A grease-packed bearing in the swinging levelling plate of a palletizing robot needs a cover against cement and feed dust, 300 a year. From the plate's machined face, 184 mm wide with six M6 threads on a 136 mm circle, the 110 mm bearing bore goes in; the outer ring starts 7 mm down and must not be pressed, and the inner ring, 76 mm across, ends 2.25 mm down. On the axis a 70 mm washer rises 9.75 mm above the face and an 18 mm screw head 21.75 mm; both stand still while the cover swings round them, and no force acts on it but knocks.

The cover has to clear a screw head at 21.75 mm, so its inside is 24 mm high and its top 4 mm thick, 28 mm in all. I turn it from 6061 bar: a die would not pay at 300 a year, and aluminium shrugs off knocks without rusting into the bore.

A spigot of 109.8 mm enters the bore by 3 mm. That centres the cap and leaves 4 mm to the outer ring, whose setting it must not disturb. The room inside is 100 mm across, so it passes the inner ring and the washer freely and holds some spare grease.

The flange, 156 x 6 mm, closes on the machined face with six M6 screws. The dome above it is 113.8 mm across, which leaves space for the screw heads, and its top edge has a 3 mm chamfer.

CAD program (CadQuery, mm):

```python
"""Hub cap."""

import cadquery as cq

WIDE_FIT = 0.2  # taken off the diameter of a cover's pilot
CLEAR = {3: 3.4, 4: 4.5, 5: 5.5, 6: 6.6, 8: 9, 10: 11, 12: 13.5, 16: 17.5, 20: 22}
HUB_BEARING = (60, 110, 23.75, 22, 19)
CAP_FLANGE_T, CAP_DEPTH = 6, 3
HUB_CAP_D, HUB_CAP_H, HUB_CAP_SCREWS = 156, 28, (136, 6)  # screws: pitch circle, count

d = HUB_CAP_D
height = HUB_CAP_H
bearing = HUB_BEARING
pitch_circle, count = HUB_CAP_SCREWS
screw = 6

spigot, room = (bearing[1] - WIDE_FIT) / 2, bearing[1] / 2 - 5

flange = (
    cq.Workplane("XY")
    .circle(d / 2)
    .extrude(CAP_FLANGE_T)
    .edges("%CIRCLE")
    .chamfer(0.5)
)
dome = (
    cq.Workplane("XY")
    .circle(spigot + 2)
    .extrude(height)
    .faces(">Z")
    .edges()
    .chamfer(3)
)
pilot = cq.Workplane("XY").circle(spigot).extrude(-CAP_DEPTH)
hollow = (
    cq.Workplane("XY", origin=(0, 0, -CAP_DEPTH))
    .circle(room)
    .extrude(CAP_DEPTH + height - 4)
)
drilled = (
    cq.Workplane("XY")
    .polarArray(pitch_circle / 2, 0, 360, count)
    .circle(CLEAR[screw] / 2)
    .extrude(CAP_FLANGE_T)
)

result = (
    flange.union(dome)
    .union(pilot)
    .cut(hollow)
    .faces("<Z")
    .edges()
    .chamfer(0.5)
    .cut(drilled)
)
```
